- Job: ties an air actuator's fittings together along the back of the hand, over the little finger's knuckle, and stretches as it bends 70°.
- Datum: the actuator's root, seen from above; z toward the finger, x toward the ring finger.
- Root holder, sewn at x = ±4, z = −3.5, −7.5, −11.5.
- Under it lies a 2 mm back panel that ends at z = 2.5; beyond, this piece lies on the hand, with the 3 mm wrap between them on the outer side as far as about z = 28.
- Two clips with 13 mm soles at (0.15, 17.0) turned 1° and (−0.8, 32.5) turned −8°, negative being away from the ring finger.
- A third clip at (−6.4, 49.6), turned −28°. There the next strip, 21.7 mm wide, laps on top.
- Each clip has stitches 3 mm either side and 1.5 mm before and behind its centre.
- Stitches stay 6 mm from cut ends.
- The hand's edge falls away just outside the clips.
- Pull 14.6 N, sweat, 20,000 a year.

The strip has to follow a curved row of fittings, climb onto a panel and still stretch. It is 2 mm nylon-faced neoprene, warmed on a stepped pad and trimmed there, so the step is in the cloth before sewing and the holder stands level.

The tail runs back to z = −17.5, 6 mm behind the last holder stitch, and laps the panel by 20 mm. Just past the panel's edge it drops 2 mm on a 30° ramp with 2 mm inner radii, and is down by z = 7.6.

Beside the first two clips the outer edge is 6.5 mm from their centres, flush with their soles, because the hand falls away there. The inner edge is at 11.5 mm. The narrowest place is the tail, 14.5 mm wide, which carries 14.6 N at 0.5 MPa.

The far end turns with the third clip, 28°, and is 20.5 mm wide. It is cut 7.5 mm beyond the clip's centre, 6 mm past the stitches.

CAD program (build123d, mm):

```python
"""Little knuckle strip.

x and z run from the actuator's root. y points up, away from the hand, and its zero lies 22 mm below the actuator's axis.
"""

import math
from build123d import *

FINGERS = {"index": (53.5, 199, 23, 40), "middle": (23.5, 213, 6.5, 44), "ring": (-10.5, 210, -8, 42), "little": (-41, 202, -20, 38)}
LONG = ("index", "middle", "ring")
LITTLE_FINGER = dict(radius=8.2, width=20.5, joint=17, mouth=-11, tip=33, nose=44, heel=19, rows=(21, 25))
ARCH_X, THUMB_Y, ARCH_Z, ARCH_R = -11.5, -26, 132, 60.5
ARCH_START, ARCH_STEP = -21, 21.5
CLIPS = 5  # necks that are held on each digit, between its holder and its cap
CLOTH = 2
BACK_Y = 9  # inner face of back panel and finger strips
LAP, SEAM_ROOM, STEP_R, STEP_ANGLE = 15, 6, 2, 30
KNUCKLE_STRIP = (16, 20, 21.5)  # widths of the other fingers' strips; here only half the first is used, from x = 0 toward the ring finger
LITTLE_STRIP = (6.5, 11.5)  # from the little finger's clips to the hand's edge, and toward the ring finger
FOLD_PITCH = 2.25
FINGER_FOLDS = 6
STAND_OFF = 11  # cloth to the axis of the bellows
AIR_Y = BACK_Y + CLOTH + STAND_OFF
FITTING_W = 16
CLIP_L = 6
NARROW_L = 3
SPAN_L = FINGER_FOLDS * FOLD_PITCH
SECTION_L, SHORT_L = 2 * SPAN_L + CLIP_L + NARROW_L, SPAN_L + CLIP_L
COUPLINGS = [-25 + k * SECTION_L for k in range(2)]  # along every finger, between its joints
HOLDER_STITCHES = (4, (-3.5, -7.5, -11.5))
HOLDER_LEANS, CUFF_PLAY = {"index": 16.5, "middle": 8, "ring": -3.5}, 0.25
LITTLE_BEND = [(18, 0), (15.5, 9), (17, 8)]  # back along the hand's edge from the first coupling: distance and lean of two clips and the holder
THUMB_HOLDER = (37, 89, 12)
FAR = 120  # reaches through any piece


def place(x, y, z, lean):
    return Location((x, y, z), (0, lean, 0))


def on_finger(name, along=0, y=0):
    x, z, lean, _ = FINGERS[name]
    return place(x, 0, z, lean) * Pos(0, y, along)


def on_arch(angle, radius=ARCH_R):
    a = math.radians(angle)
    return place(ARCH_X + radius * math.cos(a), THUMB_Y, ARCH_Z + radius * math.sin(a), -angle)


def finger_stations(name):
    """Base holder, the five necks that are held, and the cap."""
    first, second = COUPLINGS
    if name in LONG:
        cuff = on_finger(name, first - CLIP_L / 2, AIR_Y).position
        holder = place(*cuff, HOLDER_LEANS[name]) * Pos(0, 0, CLIP_L / 2 - CUFF_PLAY - SECTION_L)
        return [holder, holder * Pos(0, 0, SECTION_L / 2), *(on_finger(name, first + k * SECTION_L / 2, AIR_Y) for k in range(5))]
    stations, lean = [on_finger(name, along, AIR_Y) for along in (first, first + SECTION_L / 2, second, second + SHORT_L)], FINGERS[name][2]
    for distance, next_lean in LITTLE_BEND:
        chord, lean = Vector(0, 0, distance).rotate(Axis.Y, (lean + next_lean) / 2), next_lean
        stations.insert(0, place(*(stations[0].position - chord), lean))
    return stations


def holder_place(name):
    return STATIONS[name][0]


ARCH_ANGLES = [ARCH_START + k * ARCH_STEP for k in range(CLIPS + 1)]
STATIONS = {name: finger_stations(name) for name in FINGERS} | {"thumb": [place(THUMB_HOLDER[0], THUMB_Y, *THUMB_HOLDER[1:]), *map(on_arch, ARCH_ANGLES)]}
JOINED_AT = {name: (3, 5) if name == "little" else (2, 4) for name in STATIONS}  # the stations that have a coupling


def pattern(outline):
    """Corners are x, z and the radius that rounds them."""
    with BuildSketch() as cut:
        Polygon(*[corner[:2] for corner in outline], align=None)
        for x, z, radius in outline:
            if radius:
                fillet(cut.vertices().sort_by_distance((x, z, 0))[0], radius)
    return cut.sketch


def panel(outer, inner, cut, back=FAR):
    """Cloth between two lasts, cut to a pattern, and no further back than y = back."""
    with BuildPart() as cloth:
        with BuildSketch(Plane.XZ.offset(-back)):
            add(cut)
        extrude(amount=back + FAR)
        add(outer, mode=Mode.INTERSECT)
        add(inner, mode=Mode.SUBTRACT)
    return cloth.part


STEP_RAMP, STEP_ROUND = CLOTH / math.tan(math.radians(STEP_ANGLE)), (STEP_R + CLOTH / 2) * math.tan(math.radians(STEP_ANGLE / 2))
STEP_L = STEP_RAMP + 2 * STEP_ROUND
PANEL_TOP, STRIP_TAIL = HOLDER_STITCHES[1][0] + SEAM_ROOM, HOLDER_STITCHES[1][-1] - SEAM_ROOM  # the lap under a holder
KNUCKLE_STEPS = [(PANEL_TOP + STEP_L, -1)]


def strip_last(steps, grow=0):
    """The back of the hand with the lengths that a strip laps, and a layer that thick on them."""
    low, high = BACK_Y + CLOTH / 2, BACK_Y + 1.5 * CLOTH
    corners = [(y, z + way * run) for z, way in steps for y, run in ((low, STEP_ROUND), (high, STEP_L - STEP_ROUND), (high, FAR))]
    corners = sorted(corners + [(low, FAR)] * (len(steps) == 1), key=lambda corner: corner[1])
    with BuildPart() as last:
        with BuildSketch(Plane.YZ):
            with BuildLine():
                FilletPolyline(*corners, radius=STEP_R + CLOTH / 2)
                Polyline(corners[-1], (0, corners[-1][1]), (0, corners[0][1]), corners[0])
            make_face()
            offset(amount=grow - CLOTH / 2)
        extrude(amount=FITTING_W * 2, both=True)
    return last.part


def sharp(points):
    return [(x, z, 0) for x, z in points]


def beside(name, station, across, along=0):
    """The x and z of a point beside one of a finger's stations, as seen from its holder."""
    at = (holder_place(name).inverse() * STATIONS[name][station] * Pos(across, 0, along)).position
    return at.X, at.Z


def strip_tail():
    return [(KNUCKLE_STRIP[0] / 2, STRIP_TAIL), (KNUCKLE_STRIP[0] / 2, PANEL_TOP + STEP_L + 1)]


def little_knuckle_strip_outline():
    outer, inner = LITTLE_STRIP
    half, lap = LITTLE_FINGER["width"] / 2, JOINED_AT["little"][0]
    right = [*strip_tail(), beside("little", 1, inner), beside("little", 2, inner), beside("little", lap, half, LAP / 2)]
    left = [beside("little", lap, -half, LAP / 2), beside("little", 2, -outer), beside("little", 1, -outer)]
    return sharp([*right, *left, *[(-outer, z) for _, z in strip_tail()[::-1]]])


outline = little_knuckle_strip_outline()
steps = KNUCKLE_STEPS

with BuildPart() as cloth:
    add(panel(strip_last(steps, CLOTH), strip_last(steps), pattern(outline)))
    split(bisect_by=Plane.XZ.offset(-BACK_Y / 2), keep=Keep.BOTTOM)

result = cloth.part
```
